This socket brings three 230 V phases and earth into a servo motor through its frame, 40,000 a year, sealed to IP67 once its plug is on. Zero is the middle of its footprint on the frame's flat; x runs across the motor, y toward the shaft. The flat ends at x = -9.5, where an edge of 3 mm radius begins. A window 10 x 9.4 mm, with 2.6 mm corners, is centred at (1.55, -2.3); the frame's wall there is 3.3 to 7.3 mm thick, and potting resin fills the window once the socket is on. Tabs of 1.2 x 0.6 mm stand at x = 4.65, 1.55, -1.55 (phases, with barbs drawn 1.6 mm wide) and -4.65 (earth, fixed to the frame). The earth tab's screw has a domed head at (-5, 4.2), which rises 1.9 mm above the flat within a 6 mm circle and narrows to 2.6 mm at its top. The frame has M2 threads at (10, -6.2) and (-10, 6.2). The plug's cavity is 14.3 x 10.8 x 4.2 mm with both corners on the +y side filled by 2 mm, and its M2 screws sit at (10, 6.2) and (-10, -6.2).

Flame-retardant PBT with 30% glass insulates, holds barbs and takes the heat of the frame; the many small pockets make it a moulding.

The base is 25 x 17.5 x 3 mm, just enough to leave 1 mm of wall round the 3 mm holes for brass inserts, which take the plug's screws. Two counterbored holes fix it to the frame. At one end a 1.3 mm lip follows the frame's round edge, so sealant has an even joint there too. Below, a shroud 0.8 mm thick and 2.5 mm deep pilots in the window and stands between the phases and bare metal; deeper in the window, only the resin does.

The block for the plug is 4 mm high with two corners cut by 2 mm, so the plug cannot go on backwards. Pockets beside the four contact cells keep its walls near 1 mm. The phase slots are drawn just tight, 0.04 mm narrower than the barbs; as made, the barbs bite 0.1 mm into the plastic. The earth slot is 0.1 mm loose with a wide lead-in, since that tab is already fixed. A 2.1 mm recess clears its screw.

The part in FreeCAD (millimetres):

```python
"""Power socket."""

import math

import FreeCAD as App
import Part
from FreeCAD import Vector

NOTCH, EDGE_R = 26, 3
M2_CLEAR = 2.2
TIGHT = 0.04
POWER_X = -13.5
BASE_W, BASE_L, BASE_T, BASE_R, BASE_HOLE_X, BASE_HOLE_Y = 25, 17.5, 3, 0.6, 10, 6.2
BASE_LIP = 1.3
PLUG_W, PLUG_L, PLUG_H, CONTACT_PITCH = 14, 10.5, 4, 3.1
PLUG_KEY = 2                                            # both front corners are cut, so that the plug goes on one way only
WINDOW_W = 10
WINDOW_L = 9.4
WINDOW_R = 2.6
WINDOW_Y = -2.3
SHROUD_H, SHROUD_T = 2.5, 0.8
SOCKET_SCREW_SEAT = 2
INSERT_D = 3
TAB_W = 1.2
TAB_T = 0.6
BARB_W = 1.6
EARTH_X = -5
EARTH_Y = 4.2
EARTH_POCKET_W = 6.2


def shape(z, *corners):
    """A flat outline at height z through corners (x, y) or (x, y, radius)."""
    points = [Vector(c[0], c[1], z) for c in corners]
    joints = []
    for i, (p, c) in enumerate(zip(points, corners)):
        if len(c) == 3:
            radius = c[2]
            back = (points[i - 1] - p).normalize()
            ahead = (points[(i + 1) % len(points)] - p).normalize()
            half = back.getAngle(ahead) / 2
            run = radius / math.tan(half)
            middle = p + (back + ahead).normalize() * (radius / math.sin(half) - radius)
            joints.append((p + back * run, middle, p + ahead * run))
        else:
            joints.append((p,))
    edges = []
    for joint, following in zip(joints, joints[1:] + joints[:1]):
        if len(joint) == 3:
            edges.append(Part.Arc(*joint).toShape())
        edges.append(Part.LineSegment(joint[-1], following[0]).toShape())
    return Part.Wire(edges)


def rounded(x, y, w, l, r, z):
    """A rectangle with round corners, centred on (x, y)"""
    return shape(z, (x - w / 2, y - l / 2, r), (x + w / 2, y - l / 2, r), (x + w / 2, y + l / 2, r), (x - w / 2, y + l / 2, r))


def tapered(outline, z, height, taper, grow=0.0):
    """A solid from outline(grow, z) over a signed height, drawn in by taper degrees"""
    inset = abs(height) * math.tan(math.radians(taper))
    return Part.makeLoft([outline(grow, z), outline(grow - inset, z + height)], True, True)


def box(x, y, w, l, h):
    """A block standing on z = 0, centred on (x, y)"""
    return Part.makeBox(w, l, h, Vector(x - w / 2, y - l / 2, 0))


SOCKET_SCREWS = [(way * BASE_HOLE_X, -way * BASE_HOLE_Y) for way in (1, -1)]
PLUG_SCREWS = [(way * BASE_HOLE_X, way * BASE_HOLE_Y) for way in (1, -1)]
CONTACT_XS = [(1.5 - k) * CONTACT_PITCH for k in range(4)]      # U, V, W, earth
EDGE_X = EDGE_R - NOTCH - POWER_X                       # where the frame's round edge begins under the socket


def window(grow=0.0, z=0.0):
    """The frame's window for the three phase contacts, larger by so much all round"""
    return rounded(CONTACT_XS[1], WINDOW_Y, WINDOW_W + 2 * grow, WINDOW_L + 2 * grow, WINDOW_R + grow, z)


def base_outline(grow=0.0, z=0.0):
    return rounded(0, 0, BASE_W + 2 * grow, BASE_L + 2 * grow, BASE_R + grow, z)


def shroud():
    """Pilots the socket in the frame's window, and stands between the phase contacts and its wall"""
    wall = tapered(window, 0, -SHROUD_H, 1, grow=-0.1)
    return wall.cut(tapered(window, 0, -SHROUD_H, -1, grow=-0.15 - SHROUD_T))


def keyed(grow=0.0, z=0.0):
    """The plug's outline, with its two front corners cut"""
    x, y = (PLUG_W + 0.1) / 2 + grow, (PLUG_L + 0.1) / 2 + grow
    key = PLUG_KEY + (2 - math.sqrt(2)) * grow
    r = BASE_R + grow
    return shape(z, (-x, -y, r), (x, -y, r), (x, y - key), (x - key, y), (key - x, y), (-x, y - key))


def pocket(x, y, w, l):
    """A pocket with round corners, from the top down to the base"""
    def outline(grow, z):
        return rounded(x, y, w + 2 * grow, l + 2 * grow, 0.3 + grow, z)
    return tapered(outline, top, -PLUG_H, 0.6)


top = BASE_T + PLUG_H
row, end, earth = 3.05, 5.6, CONTACT_XS[3]

socket = tapered(base_outline, 0, BASE_T, 1)
# the lip over the frame's round edge
socket = socket.fuse(tapered(base_outline, 0, -BASE_LIP, 1))
frame = Part.Face(shape(-BASE_L, (EDGE_X - EDGE_R, -2 * EDGE_R), (BASE_W, -2 * EDGE_R), (BASE_W, 0), (EDGE_X - EDGE_R, 0, EDGE_R)))
frame = frame.extrude(Vector(0, 0, 2 * BASE_L)).rotated(Vector(0, 0, 0), Vector(1, 0, 0), 90)
socket = socket.cut(frame)
socket = socket.fuse(shroud()).removeSplitter()
socket = socket.fuse(tapered(keyed, BASE_T, PLUG_H, 1)).removeSplitter()

# two rows of pockets, with the four contact cells between them
pockets = [pocket(k * CONTACT_PITCH, side * row, 2.1, 2.4) for k in (-1, 0, 1) for side in (-1, 1)]
for side in (1, -1):
    pockets.append(pocket(side * end, -row, 1.1, 2.4))
    pockets.append(pocket(side * end, row - 0.55, 1.1, 1.3))
cell_foot = 1.1 - PLUG_H * math.tan(math.radians(0.6))
pockets += [Part.makeCone(cell_foot, 1.1, PLUG_H, Vector(u, 0, BASE_T)) for u in CONTACT_XS]
socket = socket.cut(pockets)

# tight slots for the phase contacts; a slot with a lead-in for the earth contact, and room over its screw
slots = [box(u, 0, TAB_T - 0.02, BARB_W - TIGHT, BASE_T) for u in CONTACT_XS[:3]]
slots.append(box(earth, 0, TAB_T + 0.1, TAB_W + 0.1, BASE_T))
socket = socket.cut(slots)


def lead_in(grow, z):
    x, y = (TAB_T + 1.2) / 2 + grow, (TAB_W + 1.2) / 2 + grow
    return shape(z, (earth - x, -y), (earth + x, -y), (earth + x, y), (earth - x, y))


socket = socket.cut(tapered(lead_in, 0, 0.9, 30))
r = EARTH_POCKET_W / 2
section = Part.makePolygon([Vector(a, 0, z) for a, z in ((0, 0), (r, 0), (r - 0.2, 0.9), (r / 2, 2.1), (0, 2.1), (0, 0))])
room = Part.Face(section).revolve(Vector(0, 0, 0), Vector(0, 0, 1), 360)
socket = socket.cut(room.translated(Vector(EARTH_X, EARTH_Y, 0)))

holes = []
for u, v in SOCKET_SCREWS:
    holes.append(Part.makeCylinder(M2_CLEAR / 2, SHROUD_H + top, Vector(u, v, -SHROUD_H)))
    holes.append(Part.makeCylinder(1.85, top - SOCKET_SCREW_SEAT, Vector(u, v, SOCKET_SCREW_SEAT)))
for u, v in PLUG_SCREWS:
    holes.append(Part.makeCylinder(INSERT_D / 2, SHROUD_H + top, Vector(u, v, -SHROUD_H)))
socket = socket.cut(holes).removeSplitter()

result = socket
Part.show(result)
```
